This housing joins a slewing drive's worm to a mast flange (height 0), which clamps it with 35 M20 bolts at 10 degree steps on a 466.7 mm circle, the worm's side left empty; a bearing ring, 426 to 522 mm in diameter, sits on it at height 39, held by the same bolts, which end in its threads, and by four M10 screws on their circle, 90 degrees apart and the first 45 from the worm's side, and a toothed ring 652 mm across, its rim hollowed to a 40 mm radius and down to 636 mm at height 77, turns round that from height 44 to 110. The worm's axis lies 77 high and 352 from the ring's; its bearings and seals, all 100 mm across, sit 128 to 203 mm each way from its middle, and end caps, 126 x 120 mm, close on faces at 212 mm with eight M12 screws each on a 121 mm circle, 31 and 51 degrees above and below the level on either side, passing on up to 338 kN of thrust. Three M8 x 1 grease nipples sit on the front at the axis' height, one in the middle and one 190 mm each way. It stands in rain, 1,500 are made a year, and nothing may rise above 150, or above 110 within 320 mm of the ring's axis.

The thrust has to get from an end cap to the mast, past an opening for the wheel. I cast seat ring, web and worm tube in one piece of GJS-600, since 1,500 a year pays for pattern and cores.

The web is 34 mm thick and 406 wide, so 338 kN gives a mean shear of about 24 MPa, 37 at the peak. The thrust also acts 58 mm above the web's mid-height, and that twist of 19.6 kN m adds about 132 MPa at the surface. The sum, some 170 MPa, stays below the 210 or so at which GJS-600 yields in shear, but with only a fifth to spare. Gussets tie the end blocks to it. The window toward the wheel is 256 mm long, and its corners have a 30 mm radius because the stress gathers there.

The mould parts at the worm's axis, and the tube drafts 1 degree both ways from it. The core runs out at both ends. The bearing seats are bored plain at 100 mm, so worm, bearings and seals push out together.

A recess of 329 mm radius clears the wheel by 3 mm. An 8 mm hole drains the worm's room, and a slot in each bore leads grease between the two bearings.

CAD program (FreeCAD, mm):

```python
"""Housing."""

import FreeCAD as App
import Part
from FreeCAD import Vector
from math import cos, radians, sin, sqrt, tan

BORE = 426
SEAT_TOP = 39
BALL_CIRCLE, RING_GAP, EDGE = 525, 3, 1
BREAK = 0.4  # on the cut edges and the mouths of holes that a hand meets
INNER_D = BALL_CIRCLE - RING_GAP
PLACES = 36
INNER_CIRCLE = 466.7
BOLT_CLEAR = 22
FRONT = -90  # the worm and the bolt that is left out lie at this angle
INNER_ANGLES = [FRONT + k * 360 / PLACES for k in range(1, PLACES)]
RING_SCREW_ANGLES = [45, 135, 225, 315]
RING_SCREW = 10
RING_SCREW_CORE = 8.5
RING_SCREW_THREAD = 24
RING_SCREW_DRILL = 30
AXIS_Z = 77
CENTRES = 352
SHOULDER = 140
CUP_D = 100
CONE_WIDTH = 30
CUP_WIDTH = 23
ROW_STEP = 33
CUP_BACK = SHOULDER + ROW_STEP + CONE_WIDTH
SEAL_RAMP = 20
HALF_LENGTH, BLOCK_START, TUBE_END = 212, 152, 140
BLOCK_W, BLOCK_H, BLOCK_R, TUBE_FRONT, TUBE_R = 126, 120, 5, 61, 58
WEB_W, WEB_TOP, RECESS_R = 406, 36, 330
WEB_BOTTOM, WEB_KNEE, WEB_END, WEB_BLEND, DRAFT = 2, 360, 380, 30, 1.5
GUSSET_OUT, GUSSET_HIGH, FOOT_R, TUBE_DRAFT = 24, 60, 14, 1
ROOM_D, ROOM_END, SILL, WINDOW_R, DRAIN = 102, 128, 38, 30, 8
BOSS = [(54.5, ROOM_END), (59, 140), (59, 160)]  # (radius, place along the worm)
CAP_CIRCLE, CAP_ANGLES = 121, (31, 51)
CAP_SCREW = 12
CAP_CORE = 10.2
CAP_THREAD = 32
CAP_DRILL = 38
CAP_HOLES = [(sx * CAP_CIRCLE / 2 * cos(radians(a)), sy * CAP_CIRCLE / 2 * sin(radians(a)))
             for sx, sy in ((1, 1), (-1, 1), (-1, -1), (1, -1)) for a in CAP_ANGLES]
NIPPLE = 8
NIPPLE_X = 190
NIPPLE_CORE = 7
NIPPLE_THREAD = 7.5
NIPPLE_DRILL = 15
SPOT_D = 14
SPOT_DEPTH = 2
FEED_X, FEED_D, FEED_DEPTH = (SHOULDER + CONE_WIDTH + CUP_BACK - CUP_WIDTH) / 2, 6, 1.5
TUBE_NIPPLES = [(-NIPPLE_X, BLOCK_W / 2), (0, TUBE_FRONT), (NIPPLE_X, BLOCK_W / 2)]
WORM_AXIS = Vector(0, -CENTRES, AXIS_Z)
X, Y, Z = Vector(1, 0, 0), Vector(0, 1, 0), Vector(0, 0, 1)


def polar(circle, angle, z):
    return Vector(circle / 2 * cos(radians(angle)), circle / 2 * sin(radians(angle)), z)


def placed(shape, position, rotation):
    return shape.transformed(App.Placement(position, rotation).toMatrix())


def turned(points):
    """An outline of (radius, z), revolved about Z."""
    outline = Part.makePolygon([Vector(r, 0, z) for r, z in points + points[:1]])
    return Part.Face(outline).revolve(Vector(), Z, 360)


def prism(points, half):
    """An outline of (y, z), extruded to both sides of the YZ plane."""
    outline = Part.makePolygon([Vector(-half, y, z) for y, z in points + points[:1]])
    return Part.Face(outline).extrude(Vector(2 * half, 0, 0))


def rounded(corners):
    """A closed wire around corners of (point, radius)."""
    joints = []
    for k, (corner, radius) in enumerate(corners):
        a = (corners[k - 1][0] - corner).normalize()
        b = (corners[(k + 1) % len(corners)][0] - corner).normalize()
        half = a.getAngle(b) / 2
        middle = corner + (a + b).normalize() * (radius / sin(half) - radius)
        joints.append((corner + a * (radius / tan(half)), middle, corner + b * (radius / tan(half))))
    edges = []
    for k, (start, middle, end) in enumerate(joints):
        edges.append(Part.makeLine(joints[k - 1][2], start))
        if corners[k][1]:
            edges.append(Part.Arc(start, middle, end).toShape())
    return Part.Wire(edges)


def drilled(*steps):
    """The room of a hole that runs down from z = 0 in steps of (diameter, depth) and ends in the drill's point."""
    outline, top = [(0, 0)], 0
    for d, depth in steps:
        outline += [(d / 2, -top), (d / 2, -depth)]
        top = depth
    return turned(outline + [(0, -top - d / 2 / tan(radians(59)))])


def tube_section(x, front, radius):
    """The worm tube across its axis, drafted both ways from the axis' level."""
    back, half, lean = BLOCK_W / 2, BLOCK_H / 2, BLOCK_H / 2 * tan(radians(TUBE_DRAFT))
    corners = [(-front, 0, 0), (lean - front, -half, radius), (back - lean, -half, BLOCK_R),
               (back, 0, 0), (back - lean, half, BLOCK_R), (lean - front, half, radius)]
    return rounded([(WORM_AXIS + Vector(x, y, z), r) for y, z, r in corners])


def worm_tube():
    """The outside of the worm tube with its two end blocks."""
    block, tube = (BLOCK_W / 2, BLOCK_R), (TUBE_FRONT, TUBE_R)
    rows = [(HALF_LENGTH, *block), (BLOCK_START, *block), (TUBE_END, *tube)]
    sections = [tube_section(-x, *row) for x, *row in rows] + [tube_section(*row) for row in rows[::-1]]
    faces = []
    for face in Part.makeLoft(sections, True, True).Faces:
        height = face.CenterOfMass.z - AXIS_Z
        if abs(abs(height) - BLOCK_H / 2) < 0.01:  # top and bottom are plane from end to end
            face = Part.Face(face.OuterWire)
            if face.normalAt(0, 0).z * height < 0:
                face.reverse()
        faces.append(face)
    return Part.Solid(Part.Shell(faces))


def web_section(z):
    """The web at a height, drafted from its top."""
    inset = (WEB_TOP - z) * tan(radians(DRAFT))
    side, end = WEB_W / 2 - inset, inset - WEB_END
    rim, blend = INNER_D / 2 - 2 * EDGE - inset, WEB_BLEND + inset
    x = side + blend
    y = -sqrt((rim + blend) ** 2 - x ** 2)
    centre = Vector(x, y, z)
    foot = Vector(side, y, z)
    tip = Vector(x * rim / (rim + blend), y * rim / (rim + blend), z)
    middle = centre + ((foot - centre) + (tip - centre)).normalize() * blend
    foot_2, middle_2, tip_2 = [Vector(-p.x, p.y, p.z) for p in (foot, middle, tip)]
    corner, corner_2 = Vector(side, end, z), Vector(-side, end, z)
    return Part.Wire([
        Part.makeLine(foot, corner),
        Part.makeLine(corner, corner_2),
        Part.makeLine(corner_2, foot_2),
        Part.Arc(foot_2, middle_2, tip_2).toShape(),
        Part.Arc(tip_2, Vector(0, rim, z), tip).toShape(),
        Part.Arc(tip, middle, foot).toShape(),
    ])


def housing_body():
    """The outside of the casting: seat ring, web and worm tube."""
    lean, bottom = tan(radians(DRAFT)), AXIS_Z - BLOCK_H / 2
    web = Part.makeLoft([web_section(WEB_TOP), web_section(WEB_BOTTOM)], True, True)
    # its underside rises to the tube
    web = web.cut(prism([(-WEB_END, bottom), (-WEB_END, WEB_BOTTOM), (-WEB_KNEE, WEB_BOTTOM)], WEB_W))
    web = web.cut(Part.makeCylinder(INNER_CIRCLE / 2, SEAT_TOP))

    # gussets behind the blocks
    back = BLOCK_W / 2 - CENTRES
    gussets = prism([(back - EDGE, WEB_TOP), (back + GUSSET_OUT, WEB_TOP), (back - EDGE, WEB_TOP + GUSSET_HIGH)],
                    WEB_W / 2 - 2 * EDGE)
    # room for the wheel
    recess = Part.Face(rounded([
        (Vector(0, 0, WEB_TOP), 0),
        (Vector(RECESS_R - EDGE, 0, WEB_TOP), FOOT_R),
        (Vector(RECESS_R - EDGE + BLOCK_H * lean, 0, WEB_TOP + BLOCK_H), 0),
        (Vector(0, 0, WEB_TOP + BLOCK_H), 0),
    ])).revolve(Vector(), Z, 360)
    body = worm_tube().fuse(gussets).removeSplitter().cut(recess)

    # the seals' walls reach into the wheel's throat
    boss = turned([(0, ROOM_END), *BOSS, (0, BOSS[-1][1])])
    bosses = [placed(boss, WORM_AXIS, App.Rotation(Y, turn)) for turn in (90, -90)]
    inside, rim = BORE / 2, INNER_D / 2
    ring = turned([(inside, SEAT_TOP), (rim, SEAT_TOP), (rim - SEAT_TOP * lean, 0), (inside, 0)])
    for part in (web, *bosses, ring):
        body = body.fuse(part)
    return body.removeSplitter()


def worm_room():
    """The cored room of the worm, open toward the wheel."""
    room = Part.makeCylinder(ROOM_D / 2, 2 * ROOM_END, Vector(0, 0, -ROOM_END))
    room = placed(room, WORM_AXIS, App.Rotation(Y, Z, X))
    top = 2 * AXIS_Z - SILL
    window = Part.Face(rounded([(Vector(x, -CENTRES, z), WINDOW_R) for x, z in (
        (-ROOM_END, SILL), (ROOM_END, SILL), (ROOM_END, top), (-ROOM_END, top))]))
    return room.fuse(window.extrude(Vector(0, BLOCK_W / 2, 0))).removeSplitter()


MOTOR_END, OTHER_END = [(WORM_AXIS + Vector(side * HALF_LENGTH, 0, 0),
                         App.Rotation(Y, Vector(0, 0, side), Vector(side, 0, 0))) for side in (1, -1)]

r = FEED_D / 2
h = r * cos(radians(45))
slot = Part.Face(Part.Wire([
    Part.Arc(Vector(0, 0, FEED_X - r), Vector(h, 0, FEED_X - h), Vector(r, 0, FEED_X)).toShape(),
    Part.makeLine(Vector(r, 0, FEED_X), Vector(r, 0, NIPPLE_X)),
    Part.Arc(Vector(r, 0, NIPPLE_X), Vector(h, 0, NIPPLE_X + h), Vector(0, 0, NIPPLE_X + r)).toShape(),
    Part.makeLine(Vector(0, 0, NIPPLE_X + r), Vector(0, 0, FEED_X - r)),
])).revolve(Vector(), Z, 360)

housing = housing_body().cut(worm_room())

mouth = (CUP_D + 1.5 * EDGE) / 2
lead_in = (mouth - CUP_D / 2) / tan(radians(SEAL_RAMP))
depth = HALF_LENGTH - ROOM_END
bore = turned([(0, 0), (mouth, 0), (CUP_D / 2, -lead_in), (CUP_D / 2, -depth), (0, -depth)])  # with a lead-in for seal and O-ring
cap_hole = drilled((CAP_SCREW, CAP_THREAD), (CAP_CORE, CAP_DRILL))
for end in (MOTOR_END, OTHER_END):
    housing = housing.cut(placed(bore, *end))
    housing = housing.cut([placed(cap_hole.translated(Vector(x, y, 0)), *end) for x, y in CAP_HOLES])

nipple_hole = drilled((SPOT_D, SPOT_DEPTH), (NIPPLE, SPOT_DEPTH + NIPPLE_THREAD), (NIPPLE_CORE, NIPPLE_DRILL))
for x, front in TUBE_NIPPLES:
    housing = housing.cut(placed(nipple_hole, WORM_AXIS + Vector(x, -front, 0), App.Rotation(X, 90)))

# a slot in each bore leads the grease in between the two bearings, and a hole lets rain out of the worm's room
for turn in (90, -90):
    place = WORM_AXIS + Vector(0, (FEED_D - CUP_D) / 2 - FEED_DEPTH, 0)
    housing = housing.cut(placed(slot, place, App.Rotation(Y, turn)))
housing = housing.cut(Part.makeCylinder(DRAIN / 2, AXIS_Z, Vector(0, -CENTRES, WEB_BOTTOM)))

housing = housing.cut([Part.makeCylinder(BOLT_CLEAR / 2, SEAT_TOP, polar(INNER_CIRCLE, a, 0)) for a in INNER_ANGLES])
housing = housing.removeSplitter()

# the edges of base and seat are broken, and the mouth of the bolt hole on the X axis
bolt_mouth = polar(INNER_CIRCLE, 0, SEAT_TOP)
base_edges = [e for e in housing.Edges if abs(e.CenterOfMass.z) < 0.01]
seat_edges = [e for e in housing.Edges if abs(e.CenterOfMass.z - SEAT_TOP) < 0.01
              and (e.Length > 2 * BORE or (e.CenterOfMass - bolt_mouth).Length < 0.01)]
housing = housing.makeChamfer(BREAK, base_edges + seat_edges)

ring_hole = drilled((RING_SCREW, RING_SCREW_THREAD), (RING_SCREW_CORE, RING_SCREW_DRILL))
housing = housing.cut([ring_hole.translated(polar(INNER_CIRCLE, a, SEAT_TOP)) for a in RING_SCREW_ANGLES])

result = housing
Part.show(result)
```
